Air for venting a vacuum oven flows from a needle valve at the front to the roof of the hot chamber. This tube joins the two.

Origin: the seat in the chamber's fitting; x back, y left, z up, in mm.

- Both ends are compression sockets for 1/4 in (6.35) tube, 16 deep. The chamber's faces up. The valve's faces down, with its seat at (-86.8, -70, 121.5).
- Roof insulation fills z 18 to 68, with a slot 12 wide along x for the tube.
- The front frame crosses at x -40; its opening begins at z 71 and at y -95.
- Another tube runs back from the valve at y -70, z 133.5.
- When hot, the chamber's fitting rises 1.4 and moves 0.8 forward and 0.5 to the right. The valve stays put.
- The fitting's wall reaches 300 °C.
- Full vacuum inside; bore at least 4; clean, without grease.
- 300 a year.

A direct run would link a moving fitting to a fixed valve over a short, stiff length. I therefore send the tube backward first and then forward to the valve.

From the chamber it rises through the insulation to z 83.5, above the lower edge of the frame's opening. There it goes 40 mm back and 70 mm to the right, turns forward for 126.8 mm, and rises into the valve. The level part measures 80.6 + 126.8 = 207 mm between corners, against 112 mm for a straight link. The extra length lets it bend and twist as the chamber grows.

The tube is 304 stainless, which bears the hot wall and vacuum without a coating. A 0.9 mm wall leaves a 4.55 mm bore.

All three bends have a 19 mm radius, three times the diameter, so one bending tool makes them. The last straight is 19 mm long, enough to fill the valve's 16 mm socket without a bend reaching the ferrule. After cutting and bending, the tube is degreased.

The part in build123d (millimetres):

```python
"""Vent tube."""

from build123d import *

AXIS_Z = 352
SKIN = 1.2
NOSE = 68
BORE = 305
WALL = 6
SHELL = BORE + 2 * WALL
SMALL = 6.35
TUBE_WALL = 0.9
TUBE_R = 19
SOCKET = 16
VALVE_Y = (-190, -130, -70)
VALVE_Z = 651
GAUGE_Y = 120
TAP_X, TAP_Y, RUN_Z = 40, (-120, -80, -30, GAUGE_Y), 601
KNEE_X, LOOP_X = (80, 25), 120  # knees in the vent and gas tubes and a loop in the gauge's give as the hot chamber grows
BRANCH_AT = 20
BRANCH_L = 28
VALVE_L = 50
SEAT_AT = 7
CUT = Mode.SUBTRACT
PANEL_X, TAP_Z = SKIN - NOSE, AXIS_Z + SHELL / 2 + SEAT_AT
DROPS = [[(TAP_X, t, TAP_Z), (TAP_X, t, RUN_Z), (PANEL_X + BRANCH_AT, v, RUN_Z),
          (PANEL_X + BRANCH_AT, v, VALVE_Z - BRANCH_L + SOCKET)] for v, t in zip(VALVE_Y, TAP_Y)]
DROPS[:2] = [[*corners[:2], (x, v, RUN_Z), *corners[2:]] for corners, x, v in zip(DROPS, KNEE_X, VALVE_Y)]
DROPS += [[(x, GAUGE_Y, z) for x, z in ((TAP_X, TAP_Z), (TAP_X, RUN_Z), (LOOP_X, RUN_Z), (LOOP_X, VALVE_Z),
                                        (VALVE_L - SOCKET - NOSE, VALVE_Z))]]
d = SMALL
corners = DROPS[0]

with BuildPart() as p:
    with BuildLine() as way:
        FilletPolyline([Vector(c) - Vector(corners[0]) for c in corners], radius=TUBE_R)
    with BuildSketch(Plane((0, 0, 0), z_dir=Vector(corners[1]) - Vector(corners[0]))):
        Circle(d / 2)
        Circle(d / 2 - TUBE_WALL, mode=CUT)
    sweep(path=way.wire())

result = p.part
```
